This panel closes the front of a machine base, below the lid. Datum: the middle of its bottom edge; heights are from there.

- Outside shape, to match the side panels: 2000 wide from 250 up to the top at 380, and 1950 wide below 185. The lower face is set back 25, with a slope between.
- A sliding bed, 1530 wide, passes through at the top. Its underside is at 335 and its front closes the gap.
- A drawer, 452 wide and 75 high, passes through the lower face. It slides on runners whose floor is at 35; their sides and top leave it 1.5 of play.
- The drawer's front stops against this panel.
- Joined for good to the floor at its bottom edge, to both side panels, and to the front ends of the drawer's runners, which meet its back.
- Indoor workshop, visible face.
- Quantity: 300 a year.

The panel is one piece of 2 mm DC01, laser-cut with both openings and folded along two shallow creases of 21 degrees. The creases give the set-back that the side panels need and stiffen the long sheet along its width. The ends are cut to the same stepped line, so the side panels butt behind them and can be welded.

The bed opening is a notch in the top edge, 1534 wide, which leaves 2 mm each side. Its sill is at 332, 3 below the bed, so the bed never scrapes the painted edge.

The drawer opening is 455 x 76.5. Its edges are flush with the insides of the runners, so the drawer meets no step on its way in. The sheet around it gives the drawer's front a face to stop on. The panel is powder-coated with the welded base.

The model, in CadQuery:

```python
"""Front apron. The origin is on the workshop floor, under the upper face: the middle of the panel's bottom edge lies at y = 25, z = 255."""

import math
import cadquery as cq

SLIDE_PLAY = 1.5  # a side, between welded pieces that slide
SHEET = 2
HALF_W = 1000
OPENING = 767
BASE_Z = 255
WAIST_LOW = 440
WAIST_HIGH = 505
SILL_Z = 590
SEAM_Z = 635
INSET = 25
SILL_GAP = 3
BIN_X = 226
BIN_LOW = 290
BIN_HIGH = 365


def both_sides(half):
    """An outline from its right half."""
    return half + [(-u, v) for u, v in reversed(half)]


WAIST = [(0, SEAM_Z), (0, WAIST_HIGH), (INSET, WAIST_LOW), (INSET, BASE_Z)]  # inward from the outer face, and height
WAIST_OUTLINE = both_sides([(HALF_W - u, z) for u, z in WAIST])

# The inner face of the sheet: its creases lie slightly higher than those of the outer face
rise = SHEET * math.tan(math.atan2(INSET, WAIST_HIGH - WAIST_LOW) / 2)
inner = [
    (SHEET, SEAM_Z),
    (SHEET, WAIST_HIGH + rise),
    (INSET + SHEET, WAIST_LOW + rise),
    (INSET + SHEET, BASE_Z),
]

apron = (
    cq.Workplane("YZ", origin=(-HALF_W, 0, 0))
    .polyline(WAIST + inner[::-1])
    .close()
    .extrude(2 * HALF_W)
)

# A shallow crease's inside radius is two thicknesses
for (y, z), radius in (
    (inner[1], 2 * SHEET),
    (WAIST[1], 3 * SHEET),
    (WAIST[2], 2 * SHEET),
    (inner[2], 3 * SHEET),
):
    apron = apron.edges(cq.selectors.NearestToPointSelector((0, y, z))).fillet(radius)

outline = (
    cq.Workplane("XZ", origin=(0, -1, 0))
    .polyline(WAIST_OUTLINE)
    .close()
    .extrude(-(2 * INSET + 1))
)

sill = (
    cq.Workplane("XY", origin=(0, 0, SILL_Z - SILL_GAP))
    .box(2 * OPENING, SHEET, SEAM_Z - SILL_Z + SILL_GAP, centered=(True, False, False))
)

# The drawer opening's sill, sides and head are flush with the insides of the runners
high = BIN_HIGH + SLIDE_PLAY - BIN_LOW
drawer_opening = (
    cq.Workplane("XZ", origin=(0, 0, BIN_LOW + high / 2))
    .rect(2 * (BIN_X + SLIDE_PLAY), high)
    .extrude(-2 * INSET)
    .edges("|Y")
    .fillet(1)
)

result = apron.intersect(outline).cut(sill).cut(drawer_opening)
```
